- Joins a moving carriage to one run of its drive belt.
- Datum: lower edge of the belt, on its smooth back; x along the belt, y into the belt loop, z up.
- Belt: 6 mm wide and 1 mm thick, 11.7 mm clear between its two runs.
- Carriage: underside at z = 27.5, with countersunk M3 holes at (±4.5, -5) for screws that reach 6 mm below it.
- A loose jaw inside the loop presses the belt against this part. It has an M3 thread at z = 12.5 and a heel from z = 15.5 to 17.
- A guide shaft beyond the loop, 44 mm from this run of the belt and level with the jaw's thread, blocks a screwdriver from that side.
- Load: 69 N along the belt, either way.
- 40 a year.

The clamp hangs from the carriage outside the belt loop, and its flat face backs the belt. That leaves the narrow space inside the loop to the jaw alone.

It is a block of aluminium 6061, 16 x 10 x 28.5 mm, reaching 1 mm below the belt so that the full width is gripped. A 3.4 mm hole runs through it at z = 12.5. The jaw's screw enters from outside, where a driver has room, and passes well above the belt's upper edge.

The belt pulls 24.5 mm below the carriage: 69 x 24.5 = 1,690 N mm. Through the two top threads the section has about 390 mm³, so the stress is about 4 MPa. The harder-worked screw takes some 125 N, little for M3. Both threads are 7 mm deep for the 6 mm of screw.

The block is milled lying on its side, the other holes are drilled in a jig, and it is left bare.

CAD program (CadQuery, mm):

```python
"""X belt clamp."""

import cadquery as cq


def both(half, middle=0):
    return (middle - half, middle + half)


PITCH = {2: 0.4, 2.5: 0.45, 3: 0.5, 4: 0.7, 5: 0.8, 6: 1}
CLEAR = {2: 2.4, 2.5: 2.9, 3: 3.4, 4: 4.5, 5: 5.5, 6: 6.6}
RIM_Z = 8
PLATE_T = 6
FLOOR = RIM_Z + PLATE_T
X_GUIDE = dict(block=(38, 32), axis=22)
X_PLATE_Z = FLOOR + X_GUIDE["axis"] + X_GUIDE["block"][1] / 2
IDLER_BLOCK = (16, 42, 9)
BELT_Z = IDLER_BLOCK[2] + 1.5
CLAMP = (16, 10)
CLAMP_SCREWS = both(4.5)
JAW_SCREW_Z = 12.5

height = X_PLATE_Z - FLOOR - BELT_Z

body = (
    cq.Workplane("XY", origin=(0, -CLAMP[1] / 2, -1))
    .rect(*CLAMP)
    .extrude(height + 1)
    .faces(">Z")
    .workplane(origin=(0, -CLAMP[1] / 2, height))
    .pushPoints([(x, 0) for x in CLAMP_SCREWS])
    .cboreHole(3 - PITCH[3], 3, 7, depth=7 + 2 * PITCH[3])
)

jaw_screw = (
    cq.Workplane("XZ", origin=(0, 0, JAW_SCREW_Z))
    .circle(CLEAR[3] / 2)
    .extrude(CLAMP[1])
)

result = body.cut(jaw_screw)
```
